Upper body shell of a small flying wing with the motor at the tail. Positions are from the centre line, y aft from a point 4 mm behind the tip of the nose, z up from the chord plane.

- Lower shell: joins at z 0.5; its 9 mm pegs, 5 high, stand at (±126, 180) and (±108, 254). Aft of y 322 it narrows to a 44 mm wide keel, which closes the motor room from below; a ridge on it, 3.5 high, stands ahead of the motor plate's foot.
- Spar: 6 mm tube across at y 225, lying on the joint. Each wing lifts 20 N at x 290.
- Wing panels: butt at x ±118, with sockets 20 deep and 33 long from y 164 and 274.
- Hatch: seats at z 19, y 43 to 262, held by 8 x 2 mm magnets at (±23, 64) and a rear tongue 24 wide, 4 thick. A 34 x 105 x 25 mm battery passes through.
- Motor: 27.8 mm diameter, 26.5 long, base centre at (0, 339.5, 24.5), shaft rising 8° aft; it is withdrawn aft. A 3 mm plate stands ahead of its 2 mm mount and takes its thrust, 6.5 N forward.
- Fins: roots start at (±98, 252, 16), fall 5° aft and lean out 13°; wedge tabs 48 x 7.5 x 7, centred 36 aft.

Yearly need: 10,000.

This shell ties wings, fins and motor together, so I make it one bead-foam moulding with 5 mm walls round the bay. The bay, duct and motor room open downward and draw off one core.

The spar lies in a groove open below, which the lower shell closes. Both shells form the keys for the panels, so the wing load does not rest on the seam's glue alone.

The hatch sits on a 5 mm thick ledge. It is 28 mm deep at the front, to make room for the magnets in 8.2 mm seats. These are 2 mm deep and leave 3 mm of foam below, the least that the beads fill; a 4.5 mm ledge would leave only 2.5 mm.

At the tail a slim hump covers a motor room 31 mm wide, open aft so that the motor slides out. A wider slot ahead of it holds the plate. The slot's front wall has to draw downward, so it touches the plate only at the top and stands 6 mm clear at the foot; there the lower shell's ridge takes the thrust. A 28 mm wide duct brings leads and air from the bay.

Each fin stands on a flared plinth. Its slot leans 13 degrees, but the tab's wedge shape lets the slot draw straight up. The plinth's top is 13.6 mm wide, which leaves walls of 3 mm beside the slot's 7.6 mm mouth; a top 10.6 mm wide would leave only 1.5 mm, half of what the beads need to fill.

The part in FreeCAD (millimetres):

```python
"""Pod top."""

import math
import FreeCAD as App
import Part
from FreeCAD import Vector

BELLY = 36  # chord plane over the floor
PARTING = 0.5  # the moulds part, and the pod's shells meet, this far over the chord plane
EDGE = 3  # trailing edges, the thinnest foam that fills
REFLEX = 1.8  # the trailing edge stands this high
DRAFT = 2  # pockets
SEAM_DRAFT = 1  # faces that meet in a seam
GLUE_GAP = 0.1
LEAD_SWEEP, TRAIL_SWEEP = 18, 9.5
POD_WALL = 5


def station(x):
    """A row of the straight, tapered part of the wing. The top runs out hollow and the bottom is deepest well aft, more so
    toward the tip: this reflex holds the nose up with the elevons neutral, at about 13 m/s."""
    lead = 102 + x * math.tan(math.radians(LEAD_SWEEP))
    trail = 339 + x * math.tan(math.radians(TRAIL_SWEEP))
    return (x, lead, trail, 0, 13.5 - x / 80, 24, 8.8 - x / 170, 38 + x / 60, 3)


POD_ROWS = [
    (0, -5, 357, 0, 44, 54, BELLY, 38, 1.1),
    (15, -3, 357, 0, 43, 54, BELLY, 38, 1.1),
    (30, 9, 357, 0, 40, 54, 34, 38, 1.1),
    (43, 29, 356, 0, 35, 52, 30, 37, 1.2),
    (54, 56, 356, 0, 30, 49, 24, 35, 1.3),
    (63, 84, 355, 0, 24, 44, 18, 32, 1.5),
    (72, 110, 355, 0, 18.5, 35, 12, 33, 2.0),
    (85, 126, 355, 0, 14, 27, 9, 37, 2.6),
    *map(station, (103, 123, 144)),
]
HUMP_ROWS = [(274, 4, 28), (284, 11, 34), (302, 21, 41), (328, 24, 47), (358, 22, 47)]  # y, half width, crest
HUMP_FULLNESS = 3
TAIL_Y = 355
TAIL_TRIM = [(24, TAIL_Y, 2), (26, 349, 3), (75, 345, 4), (92, 362, 0), (92, 380, 0)]
ROOT_X = 118
KEY_YS, KEY_LENGTH, KEY_REACH, KEY_R = (164, 274), 33, 20, 3
SPAR_D = 6
SPAR_Y = 225
HATCH = [(34, 43, 41), (56, 130, 300), (48, 262, 22)]
HATCH_PLAY = 0.3
LEDGE_Z, LEDGE_THICK = 19, 5  # leaves 3 mm of foam under the magnets
OPENING = [(35, 71, 20), (48, 130, 200), (42, 255, 14)]
TONGUE_THICK = 4
MAGNET_D, MAGNET_H, MAGNET_X, MAGNET_Y = 8, 2, 23, 64
BATTERY_Y = 22
BAY = [(21, BATTERY_Y - 0.7, 2), (22, 48, 6), (41, 64, 12), (60, 112, 40), (111, 148, 6), (112, 217, 6), (76, 218, 4), (76, 232, 4),
       (112, 233, 4), (112, 245, 4), (87, 246, 6), (86, 300, 8), (56, 332, 8), (31, 332, 6), (24, 316, 6)]
DUCT, DUCT_ROOF = [(14, 244, 3), (14, 330, 3)], LEDGE_Z + TONGUE_THICK + HATCH_PLAY
BELLY_END = 322
KEEL_HALF = 22
BELLY_TAIL = [(180, BELLY_END, 0), (76, BELLY_END, 6), (60, 338, 6), (KEEL_HALF, 338, 3), (KEEL_HALF, 380, 0)]
PEGS = [(side * x, y) for x, y in ((126, 180), (108, 254)) for side in (1, -1)]
PEG_D, PEG_H, PEG_TAPER = 9, 5, 5
FIN_ROOT, FIN_LEAN, FIN_PITCH = (98, 252, 16), 13, 5
PLINTH_HALF, PLINTH_FLARE, PLINTH_LENGTH, PLINTH_DEPTH = 6.8, 8, 102, 7  # leaves 3 mm of foam beside the fin's slot
TAB_Y, TAB_LENGTH, TAB_WIDTH, TAB_DEPTH, TAB_TAPER = 36, 48, 7.5, 7, 15
THRUST_Z, MOTOR_Y = 24.5, 339.5  # middle of the motor's base
THRUST_ANGLE = 8  # the shaft rises aft, so that the thrust passes through the centre of gravity
MOTOR_LENGTH = 26.5
MOTOR_ROOM_R, SCREW_ROOM_R, SCREW_ROOM_LENGTH, SCREW_ROOM_FLARE = 15.5, 13, 26, 0.15
MOUNT_THICK = 2
PLATE_THICK = 3
PLATE_R = 16.3
PLATE_FOOT = 20.5
PLATE_DROP = 23.5
PLATE_FRONT = -MOUNT_THICK - PLATE_THICK  # along the shaft from the motor's base
FAR = 60  # a cutter's reach past the skin

X_AXIS, Y_AXIS = Vector(1, 0, 0), Vector(0, 1, 0)


def faired(rows, steps=2):
    """Rows along the cubic B-spline that has the given rows as its control points."""
    ends = [[2 * a - b for a, b in zip(rows[i], rows[j])] for i, j in ((0, 1), (-1, -2))]
    cage, out = [ends[0], *rows, ends[1]], []
    for k in range((len(rows) - 1) * steps + 1):
        i = min(k // steps, len(rows) - 2)
        t = k / steps - i
        weights = ((1 - t) ** 3, 3 * t**3 - 6 * t * t + 4, -3 * t**3 + 3 * t * t + 3 * t + 1, t**3)
        out.append([sum(w * v for w, v in zip(weights, column)) / 6 for column in zip(*cage[i:i + 4])])
    return out


def curve(points):
    spline = Part.BSplineCurve()
    spline.interpolate(Points=points, Parameters=[float(k) for k in range(len(points))])
    return spline.toShape()


def smooth_loft(sections):
    return Part.makeLoft(sections, True, False, False, 8)


def ordinate(s, height, crest, tail, hollow):
    """Height of an aerofoil's side at the part s of its chord: an ellipse to the crest, then a cubic."""
    if s <= crest:
        return height * math.sqrt(1 - (1 - s / crest) ** 2)
    t = (s - crest) / (1 - crest)
    return tail + (height - tail) * (1 - t * t * (hollow - (hollow - 1) * t))


def aerofoil(row, reflex):
    x, lead, trail, rise, top, crest, bottom, keel, hollow = row
    parts = [1 - math.cos(k * math.pi / 24) for k in range(13)]
    spots = [(s, lead + s * (trail - lead)) for s in parts]
    tail = EDGE / 2 + rise / 20  # the same thickness, measured upright on the curled tip
    upper = [Vector(x, y, rise + ordinate(s, top, crest / 100, tail + reflex, hollow)) for s, y in spots]
    lower = [Vector(x, y, rise - ordinate(s, bottom, keel / 100, tail - reflex, 1.2)) for s, y in spots]
    return Part.Wire([curve(upper[::-1] + lower[1:]), Part.makeLine(lower[-1], upper[-1])])


def lofted(rows, reflex=REFLEX):
    return smooth_loft([aerofoil(row, reflex) for row in faired(rows)])


def both_sides(half):
    return [*half, *((-x, y, r) for x, y, r in reversed(half))]


def oblong(x0, x1, y0, y1, r=0):
    return [(x0, y0, r), (x1, y0, r), (x1, y1, r), (x0, y1, r)]


def outline(corners, grow=0, z=0):
    """The closed line round these corners, which run anticlockwise, grown all round, at height z."""
    points, arcs = [Vector(x, y, z) for x, y, _ in corners], []
    for k, point in enumerate(points):
        come = point - points[k - 1]
        come.normalize()
        go = points[(k + 1) % len(points)] - point
        go.normalize()
        turn = math.atan2(come.cross(go).z, come.dot(go))
        out = (come + go).cross(Vector(0, 0, 1))
        out.normalize()
        corner = point + out * (grow / math.cos(turn / 2))
        r = corners[k][2] and max(corners[k][2] + (grow if turn > 0 else -grow), 0.2)
        reach, bulge = r * math.tan(abs(turn) / 2), math.copysign(r / math.cos(turn / 2) - r, turn)
        arcs.append((corner - come * reach, corner - out * bulge, corner + go * reach))
    edges = []
    for k, (start, middle, end) in enumerate(arcs):
        edges.append(Part.makeLine(arcs[k - 1][2], start))
        if corners[k][2]:
            edges.append(Part.Arc(start, middle, end).toShape())
    return Part.Wire(edges)


def tapered(corners, z0, z1, taper, grow=0):
    """The outline at z0, drawn to z1; it narrows by the taper, or widens if that is negative."""
    far = grow - abs(z1 - z0) * math.tan(math.radians(taper))
    return Part.makeLoft([outline(corners, grow, z0), outline(corners, far, z1)], True, True)


def pocket(corners, floor, mouth, grow=0):
    """A moulded pocket: true to size at its floor, drafted to its mouth."""
    return tapered(corners, floor, mouth, -DRAFT, grow)


def trimmer(corners, reach=FAR, grow=0, draft=SEAM_DRAFT):
    """A cutter that leaves walls drafted both ways from the parting."""
    far = grow + reach * math.tan(math.radians(draft))
    levels = ((far, PARTING - reach), (grow, PARTING), (far, PARTING + reach))
    return Part.makeLoft([outline(corners, *level) for level in levels], True, True)


def along_x(points, x0, x1):
    """The polygon of these (y, z) points, drawn along x."""
    corners = [Vector(x0, y, z) for y, z in points]
    return Part.Face(Part.makePolygon(corners + corners[:1])).extrude(Vector(x1 - x0, 0, 0))


def arch(radius, foot, drop, y):
    """A gateway about the shaft: round above, flaring to the half width foot at drop below it."""
    turn = math.acos(radius / math.hypot(foot, drop)) - math.atan2(drop, foot)
    x, z = radius * math.cos(turn), radius * math.sin(turn)
    right, left = Vector(x, y, z), Vector(-x, y, z)
    crown = Part.Arc(right, Vector(0, y, radius), left).toShape()
    sides = Part.makePolygon([left, Vector(-foot, y, -drop), Vector(foot, y, -drop), right])
    return Part.Face(Part.Wire([crown, *sides.Edges]))


def shaft_frame():
    """On the motor's base: y aft along the shaft, z up."""
    return App.Placement(Vector(0, MOTOR_Y, THRUST_Z), App.Rotation(X_AXIS, THRUST_ANGLE))


def tunnel(radius, flare, front, back):
    """A gateway along the shaft, open below. Its sides lean by the slope flare, and its front wall draws straight down."""
    drop = 39
    lean = (radius + drop) * math.tan(math.radians(THRUST_ANGLE + SEAM_DRAFT))
    gateway = arch(radius, radius + flare * drop, drop, back).extrude(Vector(0, front - back - 2 * lean, 0))
    behind = along_x([(front + lean, 2 * radius + drop), (front - 2 * lean, -radius - 2 * drop), (FAR, -radius - 2 * drop), (FAR, 2 * radius + drop)], -FAR, FAR)
    return gateway.common(behind).transformed(shaft_frame().toMatrix())


def fin_seat(side):
    """On the fin's root: y along it, z up the fin."""
    x, y, z = FIN_ROOT
    return App.Placement(Vector(side * x, y, z), App.Rotation(Y_AXIS, side * FIN_LEAN) * App.Rotation(X_AXIS, -FIN_PITCH))


def pod_skin():
    return lofted([(-row[0], *row[1:]) for row in POD_ROWS[:0:-1]] + POD_ROWS)


def hump():
    base, arches = REFLEX, []
    for y, half, crest in faired(HUMP_ROWS, 3):
        rays = [(math.cos(k * math.pi / 12), math.sin(k * math.pi / 12)) for k in range(13)]
        reach = [(abs(c) ** HUMP_FULLNESS + abs(s) ** HUMP_FULLNESS) ** (-1 / HUMP_FULLNESS) for c, s in rays]
        points = [Vector(half * r * c, y, base + (crest - base) * r * s) for (c, s), r in zip(rays, reach)]
        arches.append(Part.Wire([curve(points), Part.makeLine(points[-1], points[0])]))
    return smooth_loft(arches)


def plinth(side):
    """The flared foot that carries a fin: its sections widen and come level as they sink into the stub wing."""
    x, y, z = FIN_ROOT
    sections = []
    for sunk in (1, 2 / 3, 1 / 3, 0):
        flare = PLINTH_FLARE * sunk**2
        plan = both_sides([(3, -0.3, 2.8), (PLINTH_HALF, 11, 25), (PLINTH_HALF, PLINTH_LENGTH - flare, 1.5)])
        turn = App.Rotation(Y_AXIS, side * FIN_LEAN * (1 - sunk)) * App.Rotation(X_AXIS, sunk - FIN_PITCH)
        place = App.Placement(Vector(side * (x - sunk), y, z - PLINTH_DEPTH * sunk), turn)
        sections.append(outline(plan, flare).transformed(place.toMatrix()))
    return smooth_loft(sections)


def fin_tab(grow=0):
    """A wedge, so that its leaning slot still draws straight up."""
    plan = oblong(-TAB_WIDTH / 2, TAB_WIDTH / 2, TAB_Y - TAB_LENGTH / 2, TAB_Y + TAB_LENGTH / 2, 3)
    over = 0.5
    return tapered(plan, over, -TAB_DEPTH - grow, TAB_TAPER, grow + over * math.tan(math.radians(TAB_TAPER)))


def root_seam(closed_at):
    """The keyed seam between stub and panel, closed to an outline at that x."""
    keys = [corner for y in KEY_YS for corner in (
        (ROOT_X, y, KEY_R), (ROOT_X + KEY_REACH, y, KEY_R),
        (ROOT_X + KEY_REACH, y + KEY_LENGTH, KEY_R), (ROOT_X, y + KEY_LENGTH, KEY_R))]
    corners = [(ROOT_X, 100, 0), *keys, (ROOT_X, 400, 0), (closed_at, 400, 0), (closed_at, 100, 0)]
    return corners if closed_at < ROOT_X else corners[::-1]


def pod_trimmers():
    stub_end = trimmer(root_seam(ROOT_X + FAR), reach=20)
    return [stub_end, stub_end.mirror(Vector(0, 0, 0), X_AXIS), trimmer(both_sides(TAIL_TRIM), draft=DRAFT)]


BELLY_PLAN = both_sides([(180, -30, 0), *BELLY_TAIL])


def tube_groove(d, y, x0, x1):
    """Open below, for a tube that lies on the parting."""
    r = d / 2 + GLUE_GAP
    spread, z = r + (r + 1) * math.tan(math.radians(DRAFT)), PARTING + r
    left, right = Vector(x0, y - r, z), Vector(x0, y + r, z)
    crown = Part.Arc(left, Vector(x0, y, z + r), right).toShape()
    sides = Part.makePolygon([right, Vector(x0, y + spread, PARTING - 1), Vector(x0, y - spread, PARTING - 1), left])
    return Part.Face(Part.Wire([crown, *sides.Edges])).extrude(Vector(x1 - x0, 0, 0))


def magnet_seat(x, floor, mouth):
    return cone_at(x, MAGNET_Y, floor, mouth, MAGNET_D + 2 * GLUE_GAP, -SEAM_DRAFT)


def cone_at(x, y, z0, z1, d, taper):
    height = z1 - z0
    return Part.makeCone(d / 2, d / 2 - height * math.tan(math.radians(taper)), height, Vector(x, y, z0))


def cored(skin, plan, wall, way, level=PARTING, grow=0):
    """The room within a plan, from level up (way 1) or down (-1) to a wall's thickness short of the skin."""
    return skin.translated(Vector(0, 0, -way * wall)).common(tapered(plan, level - way, level + way * 45, DRAFT, grow))


def hatch_frame():
    return pocket(both_sides(HATCH), LEDGE_Z - LEDGE_THICK, FAR, POD_WALL)


def pod_top_hollows():
    """Open below in the pod top: duct, motor room, grooves and peg sockets."""
    draft, ear = math.tan(math.radians(DRAFT)), (PLATE_FOOT - PLATE_R) / PLATE_DROP
    reach = ROOT_X + 5
    return [
        pocket(both_sides(DUCT), DUCT_ROOF, -12),
        tunnel(SCREW_ROOM_R, SCREW_ROOM_FLARE, PLATE_FRONT - SCREW_ROOM_LENGTH, PLATE_FRONT + 1),
        tunnel(PLATE_R + GLUE_GAP, ear, PLATE_FRONT, GLUE_GAP - MOUNT_THICK),
        tunnel(MOTOR_ROOM_R, draft, -MOUNT_THICK - 1, MOTOR_LENGTH),
        tube_groove(SPAR_D, SPAR_Y, -reach, reach),
        *(cone_at(x, y, PARTING - 1, PARTING + PEG_H + 0.5, PEG_D + 0.4, PEG_TAPER) for x, y in PEGS),
    ]


def make_pod_top():
    skin = pod_skin()
    top = skin.fuse([hump(), plinth(1), plinth(-1)]).removeSplitter()
    top = top.cut(tapered(BELLY_PLAN, PARTING, -FAR, -SEAM_DRAFT, GLUE_GAP))
    top = top.cut(pod_trimmers())
    top = top.cut(cored(skin, both_sides(BAY), POD_WALL, 1).cut(hatch_frame()))
    # hatch ledge, opening and magnet seats
    top = top.cut(tapered(both_sides(HATCH), LEDGE_Z, FAR, -SEAM_DRAFT))
    top = top.cut(pocket(both_sides(OPENING), LEDGE_Z - LEDGE_THICK - 1, LEDGE_Z + 1))
    for side in (1, -1):
        top = top.cut(magnet_seat(side * MAGNET_X, LEDGE_Z - MAGNET_H, LEDGE_Z + 1))
        top = top.cut(fin_tab(GLUE_GAP / 2).transformed(fin_seat(side).toMatrix()))
    for hollow in pod_top_hollows():
        top = top.cut(hollow)
    return top.removeSplitter()


result = make_pod_top()
Part.show(result)
```
